Please design the body of a roller half: it carries a finned scrubbing mat, and the robot's track wraps its outer end. Distances are along the axis from the robot's middle plane.

- Inner plug: face at 8 mm, spigot 40.7 mm across and 7.5 long, with a 0.35 mm high bead 5 mm in.
- Outer plug: face at 191.5 mm, spigot 51.3 mm across and 7.5 long, with the same height of bead 5 mm in.
- Mat from 9 to 158 mm, bore 45.3 growing to 48.4 mm. It buttons on with eight 4.2 mm studs at 23, 65, 107 and 149 mm, in two rows 2.5 mm to one side of the centre line and 5.9 mm to the other. The studs suit a 2.5 mm wall.
- Track from 169 to 191 mm, inner teeth 3 mm high at 12.1 mm pitch; its inner face runs at radius 31.5 mm.

Bearings sit at about 10 and 200 mm. A jammed track pulls with up to 420 N. It works flooded with pool water. Volume: 160,000 a year.

One moulding does both jobs, so tube and toothed wheel cannot slip on each other. Polypropylene suits it: pool water does not harm it, and it gives enough for the snap grooves to strip off the mould.

The wheel has 17 teeth on a root radius of about 28 mm, which leaves 0.5 mm under the track's teeth. A flange of 35 mm radius guides the track's inner edge; the outer side stays open, so the mould can draw.

The tube's wall is 2.5 mm, and its outside tapers from 49 mm at the wheel to 45.7 mm at the inner end. That is draft for the core. The outside stays 0.4 mm over the mat's bore, so the mat grips. Strength is no issue: 420 N near the outer bearing gives about 7,000 N mm in the tube, under 2 MPa.

Both mouths have a 0.6 mm chamfer that leads the spigots in, and a groove for each bead. Eight plain 4.2 mm holes take the studs.

CAD program (FreeCAD, mm):

```python
"""Roller tube. One roller half, with the toothed end wheel that the track wraps."""

import math
import FreeCAD as App
import Part
from FreeCAD import Vector

WALL = 2.5
DRAFT = 0.6  # degrees, on every face along a pull
LEAN = math.tan(math.radians(DRAFT))
ROOT = 0.6
ROLLER_Z = 41
BAND = 2.5
LUG_H = 7
COG_H = 3
WHEEL_TEETH = 17
WHEEL_R = ROLLER_Z - LUG_H - BAND
FLANGE_R, FLANGE_IN, FLANGE_OUT, BEAD = 35, 168.5, 191.5, 0.35
TUBE_R = 24.5
TUBE_START = 8
DRUM_BORE = 25.7
SLEEVE_IN = TUBE_START + 1
SLIT_Y = 1.7
STUD_D = 4.2
STUDS = [(SLIT_Y + y, SLEEVE_IN + 14 + 42 * k) for y in (-4.2, 4.2) for k in range(4)]  # button both edges of a roller's mat to its tube

ORIGIN, AXIS_X, AXIS_Z = Vector(0, 0, 0), Vector(1, 0, 0), Vector(0, 0, 1)


def outline(points, grow=0.0, z=0.0):
    """A wire through corners (x, y) or (x, y, radius), grown all round, at height z."""
    spots = [Vector(p[0], p[1], z) for p in points]
    hand = math.copysign(1, sum(a.cross(b).z for a, b in zip(spots, spots[1:] + spots[:1])))
    turns = []
    for k, spot in enumerate(spots):
        a, b = (spot - spots[k - 1]).normalize(), (spots[(k + 1) % len(spots)] - spot).normalize()
        spot = spot + Vector(a.y + b.y, -a.x - b.x, 0) * (hand * grow / (1 + a.dot(b)))
        angle = math.atan2(a.cross(b).z, a.dot(b))
        radius = max(points[k][2] + grow * hand * math.copysign(1, angle), 0.3) if len(points[k]) > 2 else 0
        leg, sag = radius * math.tan(abs(angle) / 2), radius * (1 / math.cos(angle / 2) - 1)
        turns.append([spot - a * leg, spot + (b - a).normalize() * sag, spot + b * leg] if radius else [spot])
    edges = []
    for this, following in zip(turns, turns[1:] + turns[:1]):
        if len(this) > 1:
            edges.append(Part.Arc(*this).toShape())
        edges.append(Part.LineSegment(this[-1], following[0]).toShape())
    return Part.Wire(edges)


def profile(points):
    """A face of (radius, z) corners, to be revolved about Z."""
    face = Part.Face(outline(points))
    face.rotate(ORIGIN, AXIS_X, 90)
    return face


def ruled(wires):
    """A ruled loft through wires, whose flat sides are true planes."""
    faces = []
    for face in Part.makeLoft(wires, True, True).Faces:
        if not isinstance(face.Surface, (Part.Cone, Part.Plane)):
            u0, u1, v0, v1 = face.ParameterRange
            normal = face.normalAt((u0 + u1) / 2, (v0 + v1) / 2)
            face = Part.Face(face.OuterWire)
            if face.normalAt(0, 0).dot(normal) < 0:
                face.reverse()
        faces.append(face)
    return Part.Solid(Part.Shell(faces))


def drafted(points, start, end, grow=0.0, draft=DRAFT):
    """A drafted extrusion: full size at start, and shrinking toward end."""
    loss = abs(end - start) * math.tan(math.radians(draft))
    return ruled([outline(points, grow, start), outline(points, grow - loss, end)])


def taper(radius, length):
    """What draft leaves of a radius after that length."""
    return radius - length * LEAN


def tube_radius(out):
    return taper(TUBE_R, FLANGE_IN - WALL - out)


def bore(out):
    return tube_radius(out) - WALL


def groove(r, z):
    return [(r, z - 1.2), (r + BEAD, z - 0.8), (r + BEAD, z + 0.8), (r, z + 1.2)]


root, web, end = WHEEL_R - COG_H - 0.5, FLANGE_IN - WALL, FLANGE_OUT - 0.05
lead = ROOT  # both mouths are chamfered: they lead the spigots in, and clear their roots

tube = profile([
    (bore(TUBE_START), TUBE_START + lead),
    (bore(TUBE_START) + lead, TUBE_START),
    (tube_radius(TUBE_START), TUBE_START, 0.6),
    (TUBE_R, web),
    (FLANGE_R - 2.4, web),
    (FLANGE_R - 2.3, web - 6),
    (FLANGE_R - 0.1, web - 6, 1),
    (FLANGE_R, FLANGE_IN),
    (root + 0.1, FLANGE_IN),
    (root - 0.15, end),
    (DRUM_BORE + 0.05 + lead, end),
    (DRUM_BORE + 0.05, end - lead),
    *groove(DRUM_BORE - 0.05, end - 5)[::-1],
    (DRUM_BORE - 0.25, FLANGE_IN),
    (bore(FLANGE_IN), FLANGE_IN),
    *groove(bore(TUBE_START + 5), TUBE_START + 5)[::-1],
]).revolve(ORIGIN, AXIS_Z, 360)
tube.rotate(ORIGIN, AXIS_Z, 180)  # puts the seam under a tooth

tooth = drafted([(root - 0.8, -2.2), (WHEEL_R + 0.1, -1.7, 0.7), (WHEEL_R + 0.1, 1.7, 0.7), (root - 0.8, 2.2)], FLANGE_IN, end)
teeth = [tooth.rotated(ORIGIN, AXIS_Z, 360 * (k + 0.5) / WHEEL_TEETH) for k in range(WHEEL_TEETH)]
tube = tube.multiFuse(teeth).removeSplitter()

holes = [Part.makeCylinder(STUD_D / 2, TUBE_R / 2 + 1, Vector(TUBE_R / 2, y, z), AXIS_X) for y, z in STUDS]
tube = tube.cut(holes)

result = tube
Part.show(result)
```
